The visible front of a shoe cabinet is three equal tilting panels, one above the other; 60,000 panels a year. Design the panel. It hangs between two sides 478 mm apart and can drift 0.5 mm sideways. The next panel's lower edge is 366 mm above its own. There is no handle: fingers reach in over the top edge and pull.

A plastic bracket lies against the back near each end. Its three tabs, 4 mm thick, have holes for 3.5 × 16 pan-head screws, 212 mm from the panel's centre line and 43, 215 and 237 mm above the lower edge.

Open, the panel leans 71° from upright, and someone may press down on its top edge with 150 N, which pulls the panel away from its brackets. All four edges show, and damp shoes touch the back.

A 473 × 345 mm panel leaves 2.5 mm at each side, still 2 mm when it drifts, and a 21 mm gap above it for the fingers.

It is 16 mm MDF with melamine on both faces, which damp shoes don't harm. The saw takes it 1 mm under size on every edge, so that band can seal and finish all four.

The screws must hold without showing. Six 2.5 mm pilots, 13.5 mm deep, leave 2.5 mm of board behind the front face, and each screw has 12 mm in the MDF.

Pressing the open panel's edge puts 150 × sin 71° = 142 N square to it. Taken about the lower screws, the four upper ones share 142 × 302/183 = 234 N, about 60 N each. That is a light pull for a screw in the face of MDF. The pilots are the only machining, all from the back.

The part in CadQuery (millimetres):

```python
"""Flap front, lying face down: y = 0 is its finished upper edge, and y runs down the panel.

TABS are heights above the panel's pivot, which is PIVOT_UP above its lower edge.
"""

import cadquery as cq

WIDTH = 510
T = 16
INSIDE = WIDTH - 2 * T
BAND_T = 1
HANDS = (-1, 1)  # left, right
FRONT_W = INSIDE - 5
FRONT_H = 345
PIVOT_UP = 79
FRONT_TOP = FRONT_H - PIVOT_UP
RACK_L = 442
TABS = (-36, 136, 158)
TAB_HOLE = 9
PILOT = 2.5
PILOT_DEPTH = 13.5

# A panel less its edge bands
board = cq.Workplane("XY", origin=(0, BAND_T, 0)).box(
    FRONT_W - 2 * BAND_T, FRONT_H - 2 * BAND_T, T, centered=(True, False, False)
)

# bracket pilots
result = (
    board.faces(">Z")
    .workplane(origin=(0, 0, T))
    .pushPoints([(h * (RACK_L / 2 - TAB_HOLE), FRONT_TOP - y) for h in HANDS for y in TABS])
    .hole(PILOT, PILOT_DEPTH)
)
```
